Housing for an arm-carried three-jaw air gripper, 250 a year, in coolant. Datum: axis and jaw-side face (z 0), mm. Mount lines: 0, 120, 240°; jaw lines: 60, 180, 300°.

Steel jaws, 31.89 x 25.95, slide along jaw lines, pressing the roof with 5 kN. Shield plate: M6 at radius 26 on mount lines and 60 out, 21.5 either side of jaw lines; 4 mm dowels 46 out, 22 left of the first two. Hub arms, 17 wide to radius 45, rise to z 33.4. Rod bush on z 42.5: pilot 32.17 x 3.7, M3 at radius 21 on mount lines, 28 x 2.5 seal beneath. Bore 114.3, 6.9 bar; the piston's seal travels between z 50.5 and 73.7. Lobed cap on z 81.5: M5 at radius 66.7, 20° either side of jaw lines. Adapter on z 86, radius 66.7: M8, or M6 put in from the jaw side, on mount lines, 6 mm dowels at 90, 270°. It may feed air through 5 x 1 O-rings 62 out, 16.2 either side of the 0° line; otherwise M4 plugs close these two ports. Two G1/8 fittings at 0°; 4 mm switches at 21.5°.

An arm carries this piece, so I choose aluminium 7075-T6 over steel. It is turned from bar, then drilled and milled from three sides. Steel jaws would gall on bare aluminium, so it is hard anodised, and the bore is honed afterwards.

The outside is 146 mm, which leaves 2.3 mm of metal beyond the M8 threads. The channels are 32 × 26 mm. The coating grows about 0.015 mm on each wall, and the jaws still have 0.08 mm of side play.

Between hub room and cylinder stands a wall 8.5 mm thick. At the foot of the bore a groove, 116.7 mm in diameter and 2.5 mm high, gives the hone its run-out and leads air under the piston. The spot faces for the fittings have 1.5 mm root radii, because a sharp corner on the upper one would come within 0.4 mm of the M8 thread between them. Three pockets between the channels save weight.

The part in build123d (millimetres):

```python
"""Body."""

from math import cos, radians, sin, tan
from build123d import *

BORE_D = 114.3  # H7 as anodised and honed
BODY_D, BODY_H = 146, 86
BODY_R = BODY_D / 2
RIM_CHAMFER = 0.8
EDGE = 0.3
THREAD_LEAD = 0.2
DRILL_ANGLE, REAM_STOCK, REAM_ROOM = 118, 0.2, 1
DOWEL_PRESS = 0.02
OVERCUT = 10  # how far a cut runs on into the air
LEAD, LEAD_ANGLE = 1, 30  # lead-in of bores and ends that pass a seal
LAND_ANGLES = (0, 120, 240)
JAW_ANGLES = (60, 180, 300)
BOLT_R = 66.7
SEAT_D, SEAT_Z = 120, 81.5
LOBE_ANGLE, LAND_CORNER_R = 26, 3.2
FLOOR_Z = 42.5
GALLERY_D, GALLERY_W = 116.7, 2.5  # run-out for the hone, which also leads the air under the piston
ROD_HOLE_D = 28.4
GLAND_D = 32.2
GLAND_Z = 35.5
BUSH_SCREW_R, BUSH_THREAD_L, BUSH_DRILL_L = 21, 7.5, 9  # M3
CHANNEL_W, CHANNEL_H = 32, 26
HUB_ROOM_Z, HUB_ROOM_L = 34, 50  # as wide as a jaw's slot, so that the roof bears on the whole of its cheeks
POCKET_X, POCKET_W, POCKET_L = 46, 20, 42  # lightening pockets
CORNER_R = 7  # of pockets and hub room
RECESS_W, RECESS_H = 14, 38  # clears an ISO 4762 M6 with its washer, put in from the jaw side
MOUNT_THREAD_L = 16  # M8 for the adapter plate
MOUNT_DOWEL_D, MOUNT_DOWEL_L, MOUNT_DOWEL_CHAMFER = 6, 12, 0.6  # H7 for ISO 8734 pins
MOUNT_DOWEL_ANGLES = (90, 270)
CAP_SCREW_ANGLE = 20
CAP_THREAD_L, CAP_DRILL_L = 13.5, 16.5  # M5
PLATE_THREAD_L, PLATE_DRILL_L = 16.5, 19.5  # M6
PORT_Y, OPEN_PORT_Z, CLOSE_PORT_Z = 12, 75, 48
PORTS = ((PORT_Y, OPEN_PORT_Z), (-PORT_Y, CLOSE_PORT_Z))
SPOT_FACE_D, SPOT_FACE_X = 19, 70.3
SPOT_FACE_ROOT_R = 1.5  # keeps a wall to the mounting thread; the flat inside it is the fitting's seat of ISO 1179-1
PORT_LEAD = 0.8
PORT_THREAD_L, PORT_DRILL_L = 10.3, 11.7  # to the tap's tip, which leaves the 8.5 of full thread of ISO 1179-1
PASSAGE_D, PASSAGE_L = 3.5, 16
PASSAGE_RISES = (0.8, -2.6)  # off the ports' axes, clear of the piston's seal at the ends of the stroke
FEED_X, FEED_Y = 62, 16.2  # the land round each takes the adapter's 5 x 1 O-ring
FEED_THREAD = (4, 0.7, 3.7)  # M4, formed; the smallest whose drill reaches the lower port
FEED_L = 37  # of the drilling to the lower port
FEED_THREAD_L = 7
SWITCH_D, SWITCH_SLOT_W, SWITCH_WINDOW_W = 4.2, 3.2, 4.3
SWITCH_AXES = ((64.4, 22.7), (62.7, 28))
SWITCH_END_Z = 13
SWITCH_WINDOW_Z = 44
PLATE_INNER_R, PLATE_SCREW_X, PLATE_SCREW_Y = 26, 60, 21.5  # close beside the jaws, which bear on the plate
PLATE_DOWEL_D, PLATE_DOWEL_L, PLATE_DOWEL_OUT = 4, 8, 2.5
PLATE_DOWEL_X, PLATE_DOWEL_Y = 46, 22
HOOK_W = 17
HOOK_SIDE_GAP = 0.5
SLOT_W = HOOK_W + 2 * HOOK_SIDE_GAP
M3 = (3, 0.5, 2.5)
M5 = (5, 0.8, 4.2)
M6 = (6, 1, 5)
M8 = (8, 1.25, 6.8)
G18 = (9.73, 0.907, 8.8)


def polar(radius, angle, side=0):
    """The point at this radius and angle, moved sideways to the left."""
    c, s = cos(radians(angle)), sin(radians(angle))
    return radius * c - side * s, radius * s + side * c


MOUNT_HOLES = [polar(BOLT_R, a) for a in LAND_ANGLES]
MOUNT_DOWELS = [polar(BOLT_R, a) for a in MOUNT_DOWEL_ANGLES]
CAP_SCREWS = [polar(BOLT_R, a + s * CAP_SCREW_ANGLE) for a in JAW_ANGLES for s in (-1, 1)]
PLATE_SCREWS = [polar(PLATE_INNER_R, a) for a in LAND_ANGLES] + [
    polar(PLATE_SCREW_X, a, s * PLATE_SCREW_Y) for a in JAW_ANGLES for s in (-1, 1)]
PLATE_DOWELS = [polar(PLATE_DOWEL_X, a, PLATE_DOWEL_Y) for a in JAW_ANGLES[:2]]
BUSH_SCREWS = [polar(BUSH_SCREW_R, a) for a in LAND_ANGLES]
FEEDS = ((FEED_X, FEED_Y), (FEED_X, -FEED_Y))
FEED_DEPTHS = (BODY_H - OPEN_PORT_Z, FEED_L)
LEAD_R = LEAD * tan(radians(LEAD_ANGLE))
UP, DOWN = (Align.CENTER, Align.CENTER, Align.MIN), (Align.CENTER, Align.CENTER, Align.MAX)


def on_top(points, z):
    return Locations(*[(x, y, z) for x, y in points])


def underneath(points, z=0):
    return Locations(*[Location((x, y, z), (180, 0, 0)) for x, y in points])


def drill_point(d):
    return d / 2 / tan(radians(DRILL_ANGLE / 2))


def drilled_hole(d, depth):
    Hole(d / 2, depth)
    with Locations((0, 0, -depth)):
        Cone(0, d / 2, drill_point(d), align=DOWN, mode=Mode.SUBTRACT)


def tapped_hole(thread, thread_l, drill_l, lead=THREAD_LEAD):
    """A thread at its major diameter with a chamfered mouth, and the tap drill beyond it."""
    d, _, drill = thread
    CounterSinkHole(d / 2, d / 2 + lead, thread_l, 90)
    drilled_hole(drill, drill_l)


def reamed_hole(d, depth, lead=EDGE, lead_angle=90):
    """A dowel hole, with its pilot drill running on beyond the reamer."""
    CounterSinkHole(d / 2, d / 2 + lead, depth, lead_angle)
    drilled_hole(d - REAM_STOCK, depth + REAM_ROOM)


def half_section(*points):
    """A turned piece's outline as (radius, height)."""
    with BuildSketch(Plane.XZ) as section:
        Polygon(*points, align=None)
    return section.sketch


def lobed_outline(gap, outer_r):
    """A disc with three lobes: the cap's seat, or with a gap the cap."""
    disc_r = SEAT_D / 2 - gap
    apex = gap / sin(radians(LOBE_ANGLE))
    flare = BODY_D * tan(radians(LOBE_ANGLE))
    with BuildSketch() as outline:
        Circle(disc_r)
        for angle in JAW_ANGLES:
            Polygon((apex, 0), (apex + BODY_D, -flare), (apex + BODY_D, flare), align=None, rotation=angle)
        Circle(outer_r, mode=Mode.INTERSECT)
        fillet([v for v in outline.vertices() if abs(Vector(v).length - disc_r) < 0.01], LAND_CORNER_R + gap)
    return outline.sketch


def recess_outline():
    """The three screw recesses, open to the wall."""
    with BuildSketch() as outline:
        with PolarLocations(BOLT_R + RECESS_W / 2, len(LAND_ANGLES), LAND_ANGLES[0]):
            SlotCenterToCenter(RECESS_W, RECESS_W)
    return outline.sketch


def spot_face():
    """The round-cornered cut that seats a port's fitting."""
    with BuildPart() as cut:
        Cylinder(SPOT_FACE_D / 2, OVERCUT, align=UP)
        fillet(cut.edges().sort_by(Axis.Z)[0], SPOT_FACE_ROOT_R)
    return cut.part


def switch_window():
    """The round-ended, round-bottomed cut at a groove's lower end."""
    length = SWITCH_WINDOW_Z + SWITCH_WINDOW_W / 2 - SWITCH_END_Z
    with BuildPart() as window:
        with BuildSketch(Plane.XZ):
            with Locations((0, length / 2)):
                SlotOverall(length, SWITCH_WINDOW_W, rotation=90)
            split(bisect_by=Plane.YZ, keep=Keep.BOTTOM)
        revolve(axis=Axis.Z)
        with BuildSketch(Plane.YZ):
            with Locations((0, length / 2)):
                SlotOverall(length, SWITCH_WINDOW_W, rotation=90)
        extrude(amount=OVERCUT)
    return window.part


bore_r, seat_r = BORE_D / 2, SEAT_D / 2
with BuildPart() as body:
    # Turned blank: cap seat, cylinder, bore for the bush and the rod seal
    revolve(half_section(
        (ROD_HOLE_D / 2, 0), (BODY_R - EDGE, 0), (BODY_R, EDGE), (BODY_R, BODY_H - RIM_CHAMFER),
        (BODY_R - RIM_CHAMFER, BODY_H), (seat_r, BODY_H), (seat_r, SEAT_Z), (bore_r + LEAD_R, SEAT_Z), (bore_r, SEAT_Z - LEAD),
        (bore_r, FLOOR_Z + GALLERY_W), (GALLERY_D / 2, FLOOR_Z + GALLERY_W), (GALLERY_D / 2, FLOOR_Z),
        (GLAND_D / 2 + LEAD_R, FLOOR_Z), (GLAND_D / 2, FLOOR_Z - LEAD), (GLAND_D / 2, GLAND_Z), (ROD_HOLE_D / 2, GLAND_Z)), Axis.Z)
    with on_top(BUSH_SCREWS, FLOOR_Z):
        tapped_hole(M3, BUSH_THREAD_L, BUSH_DRILL_L)

    # Mounting face
    extrude(Plane.XY.offset(SEAT_Z) * lobed_outline(0, BODY_R + OVERCUT), BODY_H, mode=Mode.SUBTRACT)
    chamfer([e for e in body.edges().group_by(Axis.Z)[-1] if (e @ 0.5 - Vector(0, 0, BODY_H)).length < BODY_R - 2 * RIM_CHAMFER], EDGE)
    with on_top(CAP_SCREWS, SEAT_Z):
        tapped_hole(M5, CAP_THREAD_L, CAP_DRILL_L)
    with on_top(MOUNT_HOLES, BODY_H):
        tapped_hole(M8, MOUNT_THREAD_L, BODY_H - RECESS_H + 1)
    with on_top(MOUNT_DOWELS, BODY_H):
        reamed_hole(MOUNT_DOWEL_D, MOUNT_DOWEL_L, MOUNT_DOWEL_CHAMFER)

    # Jaw side: channels, room for the hub, pockets, recesses
    half = CHANNEL_W / 2
    for angle in JAW_ANGLES:
        with BuildSketch(Plane.YZ.rotated((0, 0, angle))):
            Polygon((half + EDGE, 0), (half, EDGE), (half, CHANNEL_H), (-half, CHANNEL_H), (-half, EDGE), (-half - EDGE, 0), align=None)
        extrude(amount=BODY_D, dir=(*polar(1, angle), 0), mode=Mode.SUBTRACT)
    with BuildSketch():
        with PolarLocations(HUB_ROOM_L / 2, len(JAW_ANGLES), JAW_ANGLES[0]):
            RectangleRounded(HUB_ROOM_L, SLOT_W, CORNER_R)
    extrude(amount=HUB_ROOM_Z, mode=Mode.SUBTRACT)
    roof = body.faces().filter_by(Plane.XY).filter_by_position(Axis.Z, CHANNEL_H - EDGE, CHANNEL_H + EDGE)[0]
    chamfer(roof.inner_wires()[0].edges(), EDGE)
    with BuildSketch():
        with PolarLocations(POCKET_X, len(LAND_ANGLES), LAND_ANGLES[0]):
            RectangleRounded(POCKET_W, POCKET_L, CORNER_R)
    extrude(amount=HUB_ROOM_Z, mode=Mode.SUBTRACT)
    extrude(recess_outline(), RECESS_H, mode=Mode.SUBTRACT)
    with underneath(PLATE_SCREWS):
        tapped_hole(M6, PLATE_THREAD_L, PLATE_DRILL_L)
    with underneath(PLATE_DOWELS):
        reamed_hole(PLATE_DOWEL_D - DOWEL_PRESS, PLATE_DOWEL_L - PLATE_DOWEL_OUT)

    # Side ports, their passages into the bore, and the face ports
    for (y, z), rise, feed, depth in zip(PORTS, PASSAGE_RISES, FEEDS, FEED_DEPTHS):
        with Locations(Location((SPOT_FACE_X, y, z), (0, 90, 0))):
            add(spot_face(), mode=Mode.SUBTRACT)
            CounterSinkHole(G18[0] / 2, G18[0] / 2 + PORT_LEAD, PORT_THREAD_L, 90)
            Cylinder(G18[2] / 2, PORT_DRILL_L, align=DOWN, mode=Mode.SUBTRACT)
        with Locations(Location((SPOT_FACE_X, y, z + rise), (0, 90, 0))):
            Cylinder(PASSAGE_D / 2, PASSAGE_L, align=DOWN, mode=Mode.SUBTRACT)
        with on_top([feed], BODY_H):
            tapped_hole(FEED_THREAD, FEED_THREAD_L, depth)

    # Switch grooves, wider at the lower end so that a switch drops in from the side
    with BuildSketch(Plane.XY.offset(SWITCH_WINDOW_Z)):
        with Locations(*SWITCH_AXES):
            Circle(SWITCH_D / 2)
            Rectangle(OVERCUT, SWITCH_SLOT_W, align=(Align.MIN, Align.CENTER))
    extrude(amount=BODY_H, mode=Mode.SUBTRACT)
    with on_top(SWITCH_AXES, SWITCH_END_Z):
        add(switch_window(), mode=Mode.SUBTRACT)

result = body.part
```
